I need the pivot between a crank and a link in a hand-operated disconnector: two per switch, 6,000 a year.

Start from the crank's flat face. The crank is 4.5 mm thick there, with an 8.1 mm hole that is countersunk at 90 degrees, 1 mm deep, on the far side. Live copper lies 8.8 mm beyond that far side and 8 mm must remain, so nothing may project more than 0.8 mm there.

On the near side runs a link, 3 mm thick with a 10.1 mm hole. It has to turn freely and stay on. A terminal edge 16.7 mm from the crank's face limits what stands outside the link, again with 8 mm of air.

The joint never has to come apart. It sees 3,000 greased operations at -60 to +40 °C. With a stuck pole the link may load it with 4 kN, an estimate still to be tested.

Since the joint stays closed for life, a shoulder rivet does it in one piece, with no clip or thread. Cold heading forms head, journal and shank from soft C10C wire, which can later be spun over without cracking. Zinc plating protects it.

The journal is 10 mm across and 3.4 mm long, so the 3 mm link keeps 0.4 mm of side play however hard the rivet is set. The step down to the shank seats on the crank's face. The shank fills the hole and its countersink and ends flush, which keeps the full 8.8 mm to live copper.

The load acts 1.7 mm from the crank. Bending at the step is 4,000 x 1.7 / (π x 8.1³ / 32) = 130 MPa, and the journal bears on the link with 4,000 / (10 x 3) = 133 MPa.

A head of 13 x 2 mm holds the link on. It ends 5.4 mm from the crank's face, which leaves 11.3 mm to the terminal.

CAD program (FreeCAD, mm):

```python
"""Link pin. z = 0 is the underside of its head; z runs toward the crank, whose flat face lies at z = 3.4."""

import FreeCAD as App
import Part
from FreeCAD import Vector

LINK_ROOM = 3.4
JOINT_HOLE = 8.1
JOINT_HEAD_T = 2
JOINT_END = 0.4
JOURNAL_D = 10
JOURNAL_HEAD = 13
SINK = 1
INNER_T = 4.5

# as riveted: its shank fills the crank's countersunk hole
head = Part.makeCylinder(JOURNAL_HEAD / 2, JOINT_HEAD_T, Vector(0, 0, -JOINT_HEAD_T))
head = head.makeChamfer(JOINT_END, [min(head.Edges, key=lambda e: e.CenterOfMass.z)])
journal = Part.makeCylinder(JOURNAL_D / 2, LINK_ROOM)
shank = Part.makeCylinder(JOINT_HOLE / 2, INNER_T - SINK, Vector(0, 0, LINK_ROOM))
rivet = Part.makeCone(JOINT_HOLE / 2, JOINT_HOLE / 2 + SINK, SINK,
                      Vector(0, 0, LINK_ROOM + INNER_T - SINK))
pin = head.multiFuse([journal, shank, rivet]).removeSplitter()

result = pin
Part.show(result)
```
